Last gear and output shaft of a waterproof servo; 5,000 a year.

- Datum: underside, on the axis, z up.
- Driven by a 10-tooth pinion, module 0.5, 20 degrees, shift +0.4, 11 mm away, z 1.7 to 6.25. Ratio 3.4 : 1.
- Lower bearing, 6 x 13 x 3.5, sits on a fixed post from z 0 to 3.5; the upper one, the same size, starts at z 8.85.
- A 6 x 0.6 O-ring seals the shaft at z 13.2. Above that it stands in the weather.
- Arms fit a 25-tooth spline, 5.9 across, from z 14.15 to 18.95, with an M3 centre screw.
- An angle sensor's sprung blade, 3 x 1.5, comes up through the post to z 5.45. No play is allowed there.
- Room: 15.3 across below z 1.45, 18 above. From z 6.25 to 8.55 a gear leaves a radius of 3.6.
- Stall: 4.4 N m, with a rod pulling 183 N at z 21.15.

Wheel and shaft are one piece, turned from 16MnCr5 bar, so no joint between them has to pass 4.4 N m. The lower bearing fits inside the wheel, which saves its height. Its 12.99 seat leaves 1.18 mm under the tooth roots.

The wheel has 34 teeth, a shift of -0.4 and a 4.2 face. Above it a 6.8 shoulder passes the neighbouring gear and stops 0.05 below the upper bearing. The journal is ground to 5.995 and keeps that size through bearing and seal.

The spline is rolled. At its foot, 5.2 across the roots and tapped M3, the stall makes about 180 MPa of shear. Hardening all over protects teeth and journal, and nickel plating keeps rust off the exposed end.

The sensor's slot is 1.46 wide for a 1.5 blade, so it pinches the blade and takes out the play. It is longer than the blade is wide, so only the flats touch.

The part in CadQuery (millimetres):

```python
"""Output gear."""

import math
import cadquery as cq

LEAD_IN = 0.3  # chamfer at mouths and seats
EDGE_BREAK = 0.1
END_PLAY = 0.05
PRESS = 0.01  # interference of gears, bushes, pin and bearing rings
PUSH_FIT = 0.005  # play of a ground round that goes in by hand
DRILL_POINT = 140
COVER_H = 13.4
BACKLASH = 0.03  # off each tooth; with the fits, the arm has 0.5 degrees of play
PRESSURE_ANGLE, ROOT_ROUND = 20, 0.25
MODULE, TEETH, SHIFT = 0.5, 34, -0.4
TOPPING = 0.06  # off each outside diameter
OUTPUT_WHEEL_H = 4.2
BEARING_BORE, BEARING_OUTSIDE, BEARING_WIDTH, BEARING_RELIEF = 6, 13, 3.5, 11.6  # 618/6, static rating 440 N; the worse one takes 365 N at the working torque, 640 N in a stall
JOURNAL_D = BEARING_BORE - PUSH_FIT
BEARING_SEAT_D = BEARING_OUTSIDE - PRESS
RELIEF_H = 0.1
BLADE_T = 1.5
POST_SHOULDER_H = 1.35
COLLAR_H = 1.9
CEILING_H = 10.2  # from the cover's lower edge, 1.35 below this part's underside; 0.3 over the neighbouring gear
SPLINE_TEETH, SPLINE_D, SPLINE_ROOT_D, SPLINE_H, SPLINE_CHAMFER = 25, 5.9, 5.2, 5, 0.4
SPLINE_LAND = 2.4  # degrees of flat on each tip and root
OUTPUT_HUB_D, OUTPUT_HUB_H, OUTPUT_SHOULDER_D, SHOULDER_FILLET = 15, 1.7, 6.8, 0.4
HORN_THREAD, HORN_PITCH, HORN_THREAD_DEPTH, HORN_DRILL_DEPTH = 3, 0.5, 6, 7.5
SLOT_L, SLOT_W, SLOT_DEPTH = 4.6, BLADE_T - 0.04, 2  # pinches the potentiometer's split blade, so that it has no play
SHOULDER_TOP = CEILING_H - END_PLAY - POST_SHOULDER_H
JOURNAL_TOP = COVER_H + COLLAR_H - POST_SHOULDER_H  # the shaft keeps its full size through bearing and seal
OUTPUT_H = JOURNAL_TOP + SPLINE_H


def polar(radius, degrees):
    return radius * math.cos(math.radians(degrees)), radius * math.sin(math.radians(degrees))


def flank(tip, root):
    """One involute flank from root to tip, as radius and degrees from the tooth's middle."""
    pressure, pitch_d = math.radians(PRESSURE_ANGLE), MODULE * TEETH
    base_r = pitch_d / 2 * math.cos(pressure)
    thickness = MODULE * (math.pi / 2 + 2 * SHIFT * math.tan(pressure)) - BACKLASH
    at_base = thickness / pitch_d + math.tan(pressure) - pressure
    start = max(base_r, root / 2)
    radii = [start + (tip / 2 - start) * share for share in (0, 0.15, 0.4, 0.7, 1)]
    rolls = [math.acos(base_r / r) for r in radii]
    return [(r, math.degrees(at_base - math.tan(a) + a)) for r, a in zip(radii, rolls)]


def toothed():
    """The wheel's outline, with a tooth on the x axis. The roots are rounded."""
    tip = MODULE * (TEETH + 2 + 2 * SHIFT) - TOPPING
    root = MODULE * (TEETH - 2.5 + 2 * SHIFT)
    pitch = 360 / TEETH
    foot_d = root + 2 * ROOT_ROUND * MODULE
    side = flank(tip, foot_d)
    foot = side[0][1]
    outline = cq.Workplane("XY").moveTo(*polar(foot_d / 2, -foot))
    for k in range(TEETH):
        middle = k * pitch
        rising = [polar(r, middle - a) for r, a in side]
        falling = [polar(r, middle + a) for r, a in reversed(side)]
        outline = (
            outline.lineTo(*rising[0])
            .spline(rising[1:], includeCurrent=True)
            .threePointArc(polar(tip / 2, middle), falling[0])
            .spline(falling[1:], includeCurrent=True)
            .lineTo(*polar(foot_d / 2, middle + foot))
            .threePointArc(polar(root / 2, middle + pitch / 2), polar(foot_d / 2, middle + pitch - foot))
        )
    return outline.close()


def serration():
    """The corners of the spline's outline."""
    pitch = 360 / SPLINE_TEETH
    tooth = [(SPLINE_ROOT_D, SPLINE_LAND - pitch), (SPLINE_D, -SPLINE_LAND), (SPLINE_D, SPLINE_LAND), (SPLINE_ROOT_D, pitch - SPLINE_LAND)]
    return [polar(d / 2, k * pitch + a / 2) for k in range(SPLINE_TEETH) for d, a in tooth]


def cylinder(d, height):
    """A round standing on z = 0."""
    return cq.Workplane("XY").circle(d / 2).extrude(height)


def drilled(d, depth):
    """A blind hole with the drill's point, going down from z = 0."""
    point = d / 2 / math.tan(math.radians(DRILL_POINT / 2))
    return (
        cq.Workplane("XZ")
        .polyline([(0, 0), (0, -depth - point), (d / 2, -depth), (d / 2, 0)])
        .close()
        .revolve(360, (0, 0, 0), (0, 1, 0))
    )


def rims(part, z, radius):
    """The circular edges of that radius at that height."""
    return part.edges("%CIRCLE").filter(lambda e: abs(e.Center().z - z) < 1e-4 and abs(e.radius() - radius) < 1e-4)


wheel_top, bore_top = OUTPUT_HUB_H + OUTPUT_WHEEL_H, BEARING_WIDTH + RELIEF_H

blank = (
    cylinder(SPLINE_D + 2 * EDGE_BREAK, SPLINE_H)
    .faces(">Z")
    .chamfer(SPLINE_CHAMFER + EDGE_BREAK)
)
spline = (
    cq.Workplane("XY")
    .polyline(serration())
    .close()
    .extrude(SPLINE_H)
    .intersect(blank)
    .translate((0, 0, JOURNAL_TOP))
)

# Hub, wheel, shoulder and journal
gear = (
    cylinder(OUTPUT_HUB_D, OUTPUT_HUB_H)
    .union(toothed().extrude(OUTPUT_WHEEL_H).translate((0, 0, OUTPUT_HUB_H)))
    .union(cylinder(OUTPUT_SHOULDER_D, SHOULDER_TOP))
    .union(cylinder(JOURNAL_D, JOURNAL_TOP))
    .union(spline)
)
gear = rims(gear, wheel_top, OUTPUT_SHOULDER_D / 2).fillet(SHOULDER_FILLET)

# Seat of the lower bearing and the sensor's slot
gear = gear.cut(cylinder(BEARING_SEAT_D, BEARING_WIDTH)).cut(cylinder(BEARING_RELIEF, bore_top))
gear = rims(gear, 0, BEARING_SEAT_D / 2).chamfer(LEAD_IN)
slot = cq.Workplane("XY", origin=(0, 0, bore_top)).slot2D(SLOT_L, SLOT_W).extrude(SLOT_DEPTH)
slot_mouth = cq.selectors.BoxSelector(
    (-SLOT_L, -SLOT_L, bore_top - 0.05), (SLOT_L, SLOT_L, bore_top + 0.05), boundingbox=True
)
gear = gear.cut(slot).edges(slot_mouth).chamfer(LEAD_IN)

# M3 hole for a horn screw
gear = (
    gear.faces(">Z")
    .workplane(origin=(0, 0, OUTPUT_H))
    .cskHole(HORN_THREAD, HORN_THREAD + 2 * EDGE_BREAK, 90, depth=HORN_THREAD_DEPTH)
    .cut(drilled(HORN_THREAD - HORN_PITCH, HORN_DRILL_DEPTH).translate((0, 0, OUTPUT_H)))
)

result = gear
```
